The lifting ram of a sprayer's boom pushes upward on an M16 bolt that crosses a folded steel channel, and two of these pieces keep the ram's eye in the middle of it. The channel's inside faces are 120 mm apart, the eye is 20 mm wide and 32 mm across, and the channel's web lies 30 mm above the bolt's axis. The bolt carries the ram's push by itself, its self-locking nut squeezes the row of parts with no more than 15 kN, and 80 pieces a year have to last outdoors.

Half of what the eye leaves free is (120 − 20) / 2 = 50 mm, and that is the length. Filling the gap also keeps the nut from drawing the channel's sides together.

A round tube of 22 × 2.5 mm leaves a 17 mm bore, which slips over the M16 bolt. Its 22 mm outside stays within the eye's 32 mm face, so the whole ring bears, and it clears the web by 19 mm.

Only the nut's squeeze loads it. The section is 153 mm², so 15 kN makes 98 MPa, less than half of what S235 bears. Plain sawn tube is enough, and the square saw cuts are its only worked faces. Paint protects it outdoors.

The part in CadQuery (millimetres):

```python
"""Ram spacer."""

import cadquery as cq

BAR_W = 130
BAR_T = 5
CYL_EYE_W = 20


def round_tube(d, wall, length):
    return cq.Workplane("XY").circle(d / 2).circle(d / 2 - wall).extrude(length)


RAM_SPACER_L = (BAR_W - CYL_EYE_W) / 2 - BAR_T

spacer = round_tube(22, 2.5, RAM_SPACER_L)

result = spacer
```
